Two of these hold a 19 kg battery down on a vehicle's floor plate, each against an upward jolt of 190 N. The battery is 330 mm long and 200 high; measured from its middle, the floor has an M5 thread at 181 mm on either side, and foam pads 50 mm long, squeezed to 2.9 mm, lie on the battery's top at 135 mm either way. Along the battery's 175 mm width the two sit 55 mm either side of the middle, and carrying handles fill the 20 mm strip between them. Other stops take the push of braking. The battery is lifted out for service, the air is damp, and 100 pieces a year are needed.

I bend one strip into a bridge over the battery, with a foot on each side. Inside it is 202.9 mm high, which is the battery plus the squeezed pads, so tightening the feet to the floor sets the pressure on the foam. It is 331 mm wide inside, half a millimetre clear at each end of the battery.

The strip is 30 mm wide, which keeps it well clear of the handles, and 3 mm thick. Each foot holds 95 N, and its screw lies 46 mm out from the pad's middle, so the top bends with up to 4.4 N m. Over a section modulus of 45 mm³ that is 97 MPa, below the yield of DC01.

It is laser cut flat and takes four bends at an inside radius of 3 mm. The 6.6 mm holes give the M5 screws some play for bending errors. Zinc plating guards it from the damp.

The part in CadQuery (millimetres):

```python
"""Battery strap."""

import cadquery as cq

CLEARANCE = {2: 2.4, 2.5: 2.9, 3: 3.4, 4: 4.5, 5: 5.5, 6: 6.6, 8: 9}
BATTERY = dict(size=(330, 175, 200))
STRAP = dict(t=3, width=30, foot=24, reach=16)
BATTERY_PAD = dict(squeezed=2.9)


def strap_sizes():
    """Half of its outside span, its height, and the outer end of a foot."""
    half = BATTERY["size"][0] / 2 + STRAP["t"] + 0.5
    return half, BATTERY["size"][2] + BATTERY_PAD["squeezed"] + STRAP["t"], half + STRAP["foot"]


t, (half, top, end) = STRAP["t"], strap_sizes()
strap = (
    cq.Workplane("XZ")
    .polyline([(0, top - t), (half - t, top - t), (half - t, 0), (end, 0), (end, t), (half, t), (half, top), (0, top)])
    .close()
    .extrude(STRAP["width"] / 2, both=True)
)
for x, z, radius in ((half - t, top - t, t), (half, t, t), (half - t, 0, 2 * t), (half, top, 2 * t)):
    strap = strap.edges("|Y").edges(cq.selectors.NearestToPointSelector((x, 0, z))).fillet(radius)
strap = strap.mirror("YZ", union=True)
strap = (
    strap.copyWorkplane(cq.Workplane("XY", origin=(0, 0, t)))
    .pushPoints([(way * (BATTERY["size"][0] / 2 + STRAP["reach"]), 0) for way in (-1, 1)])
    .hole(CLEARANCE[6], t)
)

result = strap
```
